There's an opening of 352 x 176 mm in the flat steel deck of an outdoor vehicle. Under it sits a cooling fan whose filter needs cleaning now and then. Please design the cover.

Positions are from the opening's centre. The deck is 2 mm steel, and takes M6 clinch nuts, pressed in from below, for the cover's screws. A closed-cell sponge gasket, 3 mm thick when free, goes between deck and cover and should be squeezed to 2 mm. Ahead, the edge of another cover lies 135 mm away; behind, an equipment rack starts at 160 mm. A case handle, 31 mm above the deck, reaches forward to 102 mm behind the centre, so keep everything lower than 25 mm.

The fan gets its air from the space below the deck, so the cover needs no vents. It carries no load, but it has to keep out rain and a hose, and survive being taken off with gloves on. 50 a year.

A flat sheet with ten screws is enough, because the cover only has to press a soft gasket evenly. It is laser cut from 2 mm S235 and painted like the deck around it. At 50 a year a flat blank needs neither folds nor tooling.

The sheet measures 400 x 224 mm, so it laps the deck by 24 mm on every side. That gives the gasket a broad land with room for the screws in it. The front and rear edges lie 112 mm from the centre, clear of the other cover and the rack.

Ten M6 screws go through 6.6 mm holes in the middle of that land, 12 mm from the edge. Three stand on each long side, in its middle and at ±110 mm, and two on each short one, at ±60 mm. The widest span between neighbours is 120 mm.

Without the two middle screws the long sides would span 220 mm, which is too wide for a 2 mm sheet. Squeezed by a third, the sponge pushes back with about 0.05 N/mm², or 1.2 N on each millimetre of the 24 mm land. Under that load half the sheet's width, 112 mm, would bow by 0.5 mm with its ends held level and by 2.3 mm with them free to tilt, and the whole squeeze is only 1 mm. The gasket would lose much of its squeeze halfway along the long sides, where a hose could get past. At 110 mm between screws the bow falls to a sixteenth, 0.15 mm at most. The short sides span 120 mm, but there half the sheet's length, 200 mm, resists, and the bow is 0.12 mm at most.

The middle screws stand 100 mm ahead of and behind the centre. The deck's designer is asked for two more M6 clinch nuts there, in 8.7 mm holes, and the gasket's designer for two more 6.6 mm holes. The rear middle screw stands at the edge of the case handle, so it takes a flat spanner and not a socket.

The corners are rounded to 12 mm for gloved hands. With the gasket squeezed and the screw heads on top, the whole cover stands about 8 mm above the deck, well below the handle.

The model, in build123d:

```python
"""Deck lid."""

from build123d import *

SKIN = 2
CLEAR = {3: 3.4, 4: 4.5, 5: 5.5, 6: 6.6, 8: 9, 10: 11, 12: 13.5, 20: 20.5}  # clearance holes by thread
DECK_HATCH, DECK_HATCH_LAP = (352, 176), 24  # the opening in the deck, and how far the lid laps the deck on every side
DECK_HATCH_SCREWS = [(s * x, e * y) for s in (1, -1) for e in (1, -1) for x, y in ((110, (DECK_HATCH[1] + DECK_HATCH_LAP) / 2), ((DECK_HATCH[0] + DECK_HATCH_LAP) / 2, 60))]
DECK_HATCH_SCREWS += [(0, e * (DECK_HATCH[1] + DECK_HATCH_LAP) / 2) for e in (1, -1)]  # in the middle of the long sides, so the sheet doesn't bow off its gasket
t = SKIN
opening = False
size = DECK_HATCH
lap = DECK_HATCH_LAP
screws = DECK_HATCH_SCREWS

with BuildPart() as sheet:
    with BuildSketch():
        RectangleRounded(*[side + 2 * lap for side in size], lap / 2)
        if opening:
            RectangleRounded(*size, 20, mode=Mode.SUBTRACT)
        with Locations(*screws):
            Circle(CLEAR[6] / 2, mode=Mode.SUBTRACT)
    extrude(amount=t)

result = sheet.part
```
